This bar carries a measuring arm on a miniature ball guide and holds the scale that measures its height. Datum: middle of the carriage's front face; x right, y forward, z up, in mm.

- Carriage: 12 wide, 20 high, two M2.5 threads at z ±3.5.
- Scale: 5 wide and 28 long, glued facing rearward in the plane of the carriage's face. Centred on x 9.5, from z -7 to 21. Behind it, the room is open to x 13.
- Arm: sits on top at z 38, held by an M3 screw at x 0, y 3.5. A groove in it, 6.54 wide from front to rear, must keep it square.
- A cover's back lies at y 2.5. Its window is open from x -19 to 6. A second moving bar begins at x -7.5.
- Travel is 20 upward. If the arm jams, it is pulled down with 51 N, 39 behind its screw.
- Five a year, light.

The bar has two thicknesses because it passes a cover. A 2 mm flange lies flat on the carriage and reaches out to x 12 mm for the scale, with 0.5 mm of air to the cover. Above the carriage screws it grows to 6.5 mm, 11 mm wide, and runs through the cover's window with 0.5 mm to spare. This upper part fits the arm's groove and has depth for the M3 thread. The step starts at z 8 mm, which leaves room for the screws' heads.

Aluminium 6061 keeps the moving weight low. The bar is milled from flat bar, with the carriage's face last, since both guide and scale depend on it.

A jam gives 51 N x 35.5 mm = 1,810 N mm at the carriage's face. The bar then levers over the carriage's upper edge, 6.5 and 13.5 mm from the screws, and the lower one takes 1,810 x 13.5 / (6.5² + 13.5²) = 109 N. An M2.5 screw holds that, though its thread in the carriage is short.

The part in CadQuery (millimetres):

```python
"""Slide bar. Its thin end is screwed to the carriage, and its flange carries the scale.

Here the brief's datum, the middle of the carriage's front face, is at (6.5, 2.5, 26), and y points rearward, not forward.
"""

from math import radians, tan
import cadquery as cq

PITCH = {2.5: 0.45, 3: 0.5, 4: 0.7, 5: 0.8, 6: 1, 8: 1.25}
CORE = {2.5: 2.05, 3: 2.5, 4: 3.3, 5: 4.2, 6: 5, 8: 6.8}
CLEAR = {2.5: 2.9, 3: 3.4, 4: 4.5, 5: 5.5, 6: 6.6, 8: 9}
CHANNEL_DEPTH = 8.5
CARRIAGE_H = 6
CARRIAGE_Z = 26
CARRIAGE_SCREWS = (-3.5, 3.5)
BAR_FACE, BAR_FRONT, BAR_BACK, BAR_Z, BAR_STEP_Z, BAR_L, BAR_SEAT, FLANGE_T, FLANGE_X = 11, -4, CHANNEL_DEPTH - CARRIAGE_H, 18, 34, 45, 1, 2, 18.5
ARM_SCREW_Y = -1
PIN_X = 6.5


def block(x, y, z):
    return cq.Workplane("XY", origin=(x[0], y[0], z[0])).box(x[1] - x[0], y[1] - y[0], z[1] - z[0], centered=False)


def drill_point(d):
    return d / 2 / tan(radians(59))


def tapped(size, depth, point):
    """A blind thread, drilled two and a half pitches deeper."""
    core, end = CORE[size], depth + 2.5 * PITCH[size]
    return (
        cq.Workplane("XZ", origin=point)
        .polyline([(0, 0), (size / 2, 0), (size / 2, -depth), (core / 2, -depth), (core / 2, -end), (0, -end - drill_point(core))])
        .close()
        .revolve(360, (0, 0, 0), (0, 1, 0))
    )


top = BAR_Z + BAR_L + BAR_SEAT
bar = block((PIN_X - BAR_FACE / 2, FLANGE_X), (BAR_BACK - FLANGE_T, BAR_BACK), (BAR_Z, top))
bar = bar.union(block((PIN_X - BAR_FACE / 2, PIN_X + BAR_FACE / 2), (BAR_FRONT, BAR_BACK), (BAR_STEP_Z, top)))
carriage_holes = (
    cq.Workplane("XZ", origin=(PIN_X, BAR_BACK, CARRIAGE_Z))
    .pushPoints([(0, dz) for dz in CARRIAGE_SCREWS])
    .circle(CLEAR[2.5] / 2)
    .extrude(FLANGE_T)
)
bar = bar.cut(carriage_holes).cut(tapped(3, 7.5, (PIN_X, ARM_SCREW_Y, top)))

result = bar
```
